A heating rod holds three ceramic tiles, 20 x 12 x 2.5 mm, in a row between two electrodes at 230 V. I need the frame that places the tiles and electrodes while the rod is built and keeps them in place afterwards.

Lengths are from the rod's middle. An insulating film sleeve, 15.3 x 3.3 mm inside, runs to ±47.5. An aluminium tube over it covers ±39.5 and is crimped flat, pressing electrodes and tiles together. All of that pressure must go through the tiles. The electrodes are 0.4 mm thick, lie on the tile faces, and have 2.0 mm holes on the centreline at ±34.5. Nothing may stand past their outer faces and pierce the film.

Both electrode tabs leave at the positive end. The negative end of the sleeve has to be closed. The tiles run at up to 190 °C. We need 60,000 a year.

What matters here is that the frame locates everything but carries none of the pressure on the tiles. It is therefore 2.2 mm thick against 2.5 for the tiles, which leaves it 0.15 mm below each tile face.

It lies between live electrodes at 190 °C, so I mould it in PPS-GF40, which insulates and stays stiff at that heat.

Three pockets of 20.3 x 12.3 give each tile 0.15 mm of play all round. Bars and side rails are 1.5 mm wide. The frame is 15.3 wide, so it fills the sleeve and cannot shift sideways.

Pegs of 1.8 mm at ±34.5 locate both electrodes. They end 0.1 mm below the electrodes' outer faces, clear of the film.

At the negative end, a 6 mm long plug fills the full 15.3 x 3.3 section and closes the sleeve. It begins at 41.5 mm, 2 mm outside the tube, so the crimp does not bear on it.

CAD program (CadQuery, mm):

```python
"""Tile frame."""

import cadquery as cq

TILES, TILE, TILE_PITCH = 3, (20, 12, 2.5), 21.8
FRAME_T, FRAME_PEG_X, PEG_D, PEG_H, PLUG_L = 2.2, 34.5, 1.8, 3.1, 6
FILM, SLEEVE, SLEEVE_L = 0.15, (3.6, 15.6), 95
CORNER_R = 0.5


def grown(size, by):
    return size[0] + 2 * by, size[1] + 2 * by


def pair(x, y):
    return [(-x, y), (x, y)]


frame = (
    cq.Workplane("XY")
    .box(SLEEVE_L, SLEEVE[1] - 2 * FILM, FRAME_T)
    .rarray(TILE_PITCH, 1, TILES, 1)
    .rect(*grown(TILE, 0.15))
    .cutThruAll()
    .pushPoints(pair(FRAME_PEG_X, 0))
    .circle(PEG_D / 2)
    .extrude(PEG_H / 2, both=True)
)

# plug that shuts the sleeve, clear of the tube
plug = (
    cq.Workplane("YZ", origin=(-SLEEVE_L / 2, 0, 0))
    .rect(*grown(SLEEVE[::-1], -FILM))
    .extrude(PLUG_L)
    .edges("|X")
    .fillet(CORNER_R - FILM)
)

result = frame.union(plug)
```
